In a robot's hand, this housing joins the tool flange's small gear reducer to its main bearing.

Distances run forwards from the rear face, where it meets the motor mount.

- The reducer's fixed ring is 60 mm across. It enters the rear by 4.5 mm, seats there and is held by six M3 screws from behind on a 54 mm circle.
- The reducer's flexing cup, 43.2 mm across, turns ahead of that ring and must not touch.
- The bearing's outer ring, 55 mm outside and 44 mm inside, starts at 28.9 mm. The housing supports its rear face.
- A steel cup round the bearing has a 55 mm bore and reaches back to 25.9 mm. It must centre on the housing and press the bearing against it without bottoming.
- Six long M3 screws on a 66 mm circle, 30° from the others, clamp the stack.
- Reaction torque peaks at 34 N m.
- Outside diameter at most 80 mm; low weight matters.
- Annual need: 300.

Everything here is round about one axis, so the housing is turned from 6061 tube. Aluminium keeps the hand light.

The rear has a 60 mm seat, 4.5 mm deep, with six M3 threads in its floor. Ahead of it the bore is 45.6 mm, which leaves 1.2 mm round the flexing cup.

The front shoulder stops at 25.6 mm. From there a 54.97 mm spigot runs on to 28.9 mm. It centres the steel cup, and its end face, 48 to 55 mm across, bears on the bearing's outer ring alone. The cup's edge stays 0.3 mm off the shoulder. The six long screws therefore press on the bearing and not on the edge, so the ring cannot float. That gap depends on the distance from shoulder to spigot end, so the shoulder is held to ±0.05 mm from that end.

The outside is 72 mm. That leaves 1.3 mm of wall on each side of the long screws' holes where they pass the reducer's seat.

The model, in CadQuery:

```python
"""J6 housing."""

import cadquery as cq

PITCH = {3: 0.5, 4: 0.7, 5: 0.8, 6: 1, 8: 1.25, 10: 1.5}  # ISO metric coarse
CLEAR = {3: 3.4, 4: 4.5, 5: 5.5, 6: 6.6, 8: 9, 10: 11}  # ISO 273 medium
FIT = 0.03  # play of a spigot in its H7 bore
LEAD = 0.5  # lead-in chamfer

CUP_OD = 60
CUP_W = 6.5
CUP_PCD = 54
CUP_L = 21.4
NOSE_R = 36
NOSE_FACE = 48
MOUNT_T = 4.5
MOUNT_WEB = 2
HEAD_U = NOSE_FACE + MOUNT_T
CUP_U = NOSE_FACE + MOUNT_WEB + 0.5 + CUP_W
CLAMP_T = 3
ROLLER = (30, 55, 10)
NIP = 0.3
ROLLER_U = CUP_U + CUP_L + CLAMP_T
RETAINER_U = ROLLER_U + ROLLER[2]
RETAINER_SKIRT = 13
J6_HOUSING_L, J6_SPIGOT_END = RETAINER_U - RETAINER_SKIRT - NIP - HEAD_U, ROLLER_U - HEAD_U

# Flange and spigot
housing = (
    cq.Workplane("XY")
    .circle(NOSE_R)
    .extrude(J6_HOUSING_L)
    .faces("<Z").edges().chamfer(LEAD)
    .faces(">Z").edges().chamfer(0.3)
    .faces(">Z").workplane()
    .circle((ROLLER[1] - FIT) / 2)
    .extrude(J6_SPIGOT_END - J6_HOUSING_L)
    .faces(">Z").edges().chamfer(0.3)
)

# Stepped bore, and the seat of the cup
housing = (
    housing
    .faces(">Z").workplane()
    .cboreHole(2 * 22.8, 2 * 24, J6_SPIGOT_END - 18)
    .faces("<Z").workplane()
    .hole(CUP_OD, CUP_U - HEAD_U)
    .faces("<Z").edges(cq.selectors.RadiusNthSelector(0)).chamfer(0.3)
)

# Clearance holes through the flange
housing = housing.faces("<Z").workplane().polarArray(66 / 2, 0, 360, 6).hole(CLEAR[3])

# Blind tapped holes for the cup
d, depth = 3, 7
core, deep = d - PITCH[d], depth + 2 * PITCH[d]
tap = (
    cq.Workplane("XZ")
    .polyline([(0, 0), (d / 2, 0), (d / 2, depth), (core / 2, depth), (core / 2, deep), (0, deep + 0.3 * core)])
    .close()
    .revolve(360, (0, 0, 0), (0, 1, 0))
    .val()
)
cup_holes = (
    cq.Workplane("XY", origin=(0, 0, CUP_U - HEAD_U))
    .polarArray(CUP_PCD / 2, 30, 360, 6)
    .eachpoint(lambda loc: tap.moved(loc))
)

result = housing.cut(cup_holes)
```
